- Closes the underside of a small servo and carries heat away from its control board. 1,500 a year; tooling money is short.
- Datum: centre of the joint face; depths run down from it.
- The case above is 40.5 x 20 mm with R3.5 corners. Its lip reaches 0.8 down, 39.1 x 18.6 outside, with corners cut at 45 degrees, 1.5 from the screw axes. The lip has a 6.4 gap in the middle of one short end, under a rubber grommet that presses on this part.
- Four M2 screws on 35.5 x 15 come from below, with heads 3.8 across and 2 high; nothing may stand out underneath.
- The control board is 37.3 x 16.8, its corners cut 3.2 from the screw axes. Its underside is at 8.0.
- A 13 x 13 heat pad, centred 5.6 toward the other end, needs a flat at 9.6.
- The motor, 17 across and centred 10.35 toward that same end, hangs down to 6.9. Two screw heads under the board, 3.2 across, reach 9.3; they sit 10.25 toward the grommet's end, 5.8 to each side.
- Depth available: 12. The part must not go on backwards.

The cover has to clamp, locate and conduct heat, so I mill it from 6061-T6 and anodise it; a casting die wouldn't pay at 1,500 a year. It is 10.4 mm deep, with a 0.8 mm floor under the heat pad.

A rebate 0.9 deep takes the case's lip with 0.03 mm of clearance a side. At the grommet I leave a tongue, 3 mm wide at its tip, standing in the rebate. It enters the lip's gap and gives the rubber the full 1.3 mm wall to press on in the middle. Turned round, it hits the lip, so the cover fits one way only.

The screw heads sink into recesses 4.4 wide and 2.1 deep, open toward the corners. The room inside would break into them if it kept its full outline to the floor. So it steps in at the corners 2.9 mm above the bottom face, which leaves 0.8 mm of metal over each recess and still clears the board by 0.3 mm. Above the step the motor needs the full outline, which clears it by 0.09 mm at the corners.

The model, in CadQuery:

```python
"""Bottom cover.

z = 0 is the bottom face and Z points up, so the joint face lies at z = 10.4; the grommet's end is at -X.
"""

import math
import cadquery as cq

LENGTH = 40.5
WIDTH = 20
CORNER_R = 3.5
LOWER_JOINT = 10.4
BOTTOM_CHAMFER = 1.2
SCREW_PITCH = (35.5, 15)
SCREW_HOLE_D = 2.2
RECESS_D, RECESS_H = 4.4, 2.1
ROOM = (1.3, 1.95)
FLOOR_ROOM = (1.3, 2.9)
REBATE = (0.67, 1.47)
ROOM_R = 2.2
REBATE_H = 0.9
FLOOR_T = 0.8
FLOOR_STEP_Z = 2.9
TONGUE_W = 3


def level(z):
    return cq.Workplane("XY", origin=(0, 0, z))


def room(wall, web, floor):
    """The case's outline drawn in by wall, its corners cut off at web from the case screws."""
    x, y = LENGTH / 2 - wall, WIDTH / 2 - wall
    reach = sum(SCREW_PITCH) / 2 - web * math.sqrt(2)
    half = [(reach - y, -y), (x, x - reach), (x, reach - x), (reach - y, y)]
    return (
        level(floor)
        .polyline(half + [(-u, -v) for u, v in half])
        .close()
        .extrude(LOWER_JOINT)
        .edges("|Z")
        .fillet(ROOM_R)
    )


def keyed_rebate(floor):
    """The bottom cover's rebate leaves a tongue, which enters the lip's gap at the grommet: the cover fits one way round only."""
    depth = ROOM[0] - REBATE[0]
    run = TONGUE_W / 2 + math.sqrt(ROOM_R**2 - (ROOM_R - depth) ** 2)
    end = REBATE[0] - LENGTH / 2
    tongue = level(floor).center(end, 0).rect(2 * depth, 2 * run).extrude(LOWER_JOINT)
    rounds = (
        level(floor)
        .pushPoints([(end + ROOM_R, -run), (end + ROOM_R, run)])
        .circle(ROOM_R)
        .extrude(LOWER_JOINT)
    )
    return room(*REBATE, floor).cut(tongue).union(rounds)


cover = (
    cq.Workplane("XY")
    .box(LENGTH, WIDTH, LOWER_JOINT, centered=(True, True, False))
    .edges("|Z")
    .fillet(CORNER_R)
    .faces("<Z")
    .edges()
    .chamfer(BOTTOM_CHAMFER)
)

# Rebate and room, which steps in over the screws' recesses
cover = (
    cover.cut(keyed_rebate(LOWER_JOINT - REBATE_H))
    .cut(room(*ROOM, FLOOR_STEP_Z))
    .cut(room(*FLOOR_ROOM, FLOOR_T))
)

# Recesses for the screw heads, open toward the corners
x, y = SCREW_PITCH[0] / 2 + 1, SCREW_PITCH[1] / 2 + 1
for side in (1, -1):
    recesses = (
        cq.Workplane("XY")
        .pushPoints([(x, side * y), (-x, -side * y)])
        .slot2D(2 * math.sqrt(2) + RECESS_D, RECESS_D, side * 45)
        .extrude(RECESS_H)
    )
    cover = cover.cut(recesses)

screw_holes = (
    cq.Workplane("XY")
    .rarray(*SCREW_PITCH, 2, 2)
    .circle(SCREW_HOLE_D / 2)
    .extrude(LOWER_JOINT)
)

result = cover.cut(screw_holes)
```
